Please design the hub for the middle wheels of a pipe crawler. Zero is the end face of the axle, and plus is outward.

The axle's seat is 10.96 mm across with two flats 8.46 mm apart, their corners rounded to 2.2 mm, from -7.5 to 0, with an M4 thread in its end. The rubber tyre is separate and must be replaceable. Its bead has a 64.5 mm bore and is 13.6 mm wide when free; it should end up squeezed between -8 and +5. Recesses 72.2 mm across lie on both sides of the bead. A loose ring, 53 to 72 mm across with six M2.5 threads on a 60 mm circle, closes the inner side.

A rubber V-ring with a 17.4 mm bore, 4.5 mm wide, must turn with the hub. Its lip rubs on a fixed face at -7.7.

Peak torque is 5 N m, in sewage and grit. Yearly need: 400.

A worn tyre should come off without scrapping the hub, so this is a drum with one fixed flange, and the loose ring forms the other. I turn it from 6061-T6 bar, mill the flats and screw holes, and anodise it against the sewage.

The drum is 66 mm across, which stretches the bead by 1.5 mm, and 13 mm wide, which squeezes it by 0.6 mm. Together they grip the tyre against the drive torque. Six M2.5 screws pass through the drum into the ring, with their heads sunk below the face of the 72 mm flange.

Inside, the drum is bored to 53 mm to save weight, and a 3 mm web joins it to an 18 mm boss. The boss holds the flats and stretches the V-ring enough to carry it round. A 1.5 mm wall at the boss's outer end rests on the axle, so one M4 screw holds the wheel. The dished face keeps that screw's head away from the pipe wall.

CAD program (CadQuery, mm):

```python
"""Small hub. The end face of the axle, the brief's zero, lies at z = 64, and +z points outward."""

import math
import cadquery as cq

CLEAR = {2: 2.4, 2.5: 2.9, 3: 3.4, 4: 4.5}
LEAD = 0.5  # lead-in chamfers
SEAT_D, SEAT_FLATS, SEAT_R = 11, 8.5, 2.2  # hole for the axle's seat: across, between the flats, corner radius
SEAT_Y = 56.8
AXLE_END = 64
DISH_D, DISH_FLOOR_D, DISH_Y = 48, 41, 68
HUB_BACK, HUB_BOSS = 65, 18
CENTRE_D, CENTRE_Y = 8, 65.5
SMALL_HUB_D, SMALL_FACE, SMALL_PCD, SMALL_TURN = 72, 72, 60, 10
DRUM_D = 66
DRUM_BORE = 53
DRUM_Y = (56, 69)
HEAD_BORE, SMALL_SEAT = 5, SMALL_FACE - 3  # counterbore for an M2.5 cap screw


def wheel_seat():
    y = SEAT_FLATS / 2
    x = math.sqrt((SEAT_D / 2) ** 2 - y**2)
    return (
        cq.Workplane("XY", origin=(0, 0, SEAT_Y))
        .moveTo(-x, -y)
        .lineTo(x, -y)
        .threePointArc((SEAT_D / 2, 0), (x, y))
        .lineTo(-x, y)
        .threePointArc((-SEAT_D / 2, 0), (-x, -y))
        .close()
        .extrude(AXLE_END - SEAT_Y)
        .edges("|Z")
        .fillet(SEAT_R)
    )


def small_hub_section():
    r, drum, boss = SMALL_HUB_D / 2, DRUM_D / 2, HUB_BOSS / 2
    return [
        # drum and rim
        (DRUM_BORE / 2, DRUM_Y[0]),
        (drum - LEAD, DRUM_Y[0]),
        (drum, DRUM_Y[0] + LEAD),
        (drum, DRUM_Y[1]),
        (r, DRUM_Y[1]),
        (r, SMALL_FACE),
        # outer face, from its rim in to the screw hole
        (DISH_D / 2, SMALL_FACE),
        (DISH_FLOOR_D / 2, DISH_Y),
        (CENTRE_D / 2, DISH_Y),
        (CENTRE_D / 2, CENTRE_Y),
        (CLEAR[4] / 2, CENTRE_Y),
        # boss
        (CLEAR[4] / 2, SEAT_Y),
        (boss - LEAD, SEAT_Y),
        (boss, SEAT_Y + LEAD),
        (boss, HUB_BACK),
        (DRUM_BORE / 2, HUB_BACK),
    ]


hub = cq.Workplane("XZ").polyline(small_hub_section()).close().revolve(360, (0, 0, 0), (0, 1, 0))
hub = hub.edges(">Z").fillet(1.5)
hub = (
    hub.edges("%CIRCLE")
    .filter(lambda e: abs(e.radius() - DISH_FLOOR_D / 2) < 0.01 and abs(e.Center().z - DISH_Y) < 0.01)
    .fillet(3)
)
hub = hub.cut(wheel_seat())
hub = (
    hub.copyWorkplane(cq.Workplane("XY", origin=(0, 0, SMALL_FACE)))
    .polarArray(SMALL_PCD / 2, SMALL_TURN, 360, 6)
    .cboreHole(CLEAR[2.5], HEAD_BORE, SMALL_FACE - SMALL_SEAT)
)

result = hub
```
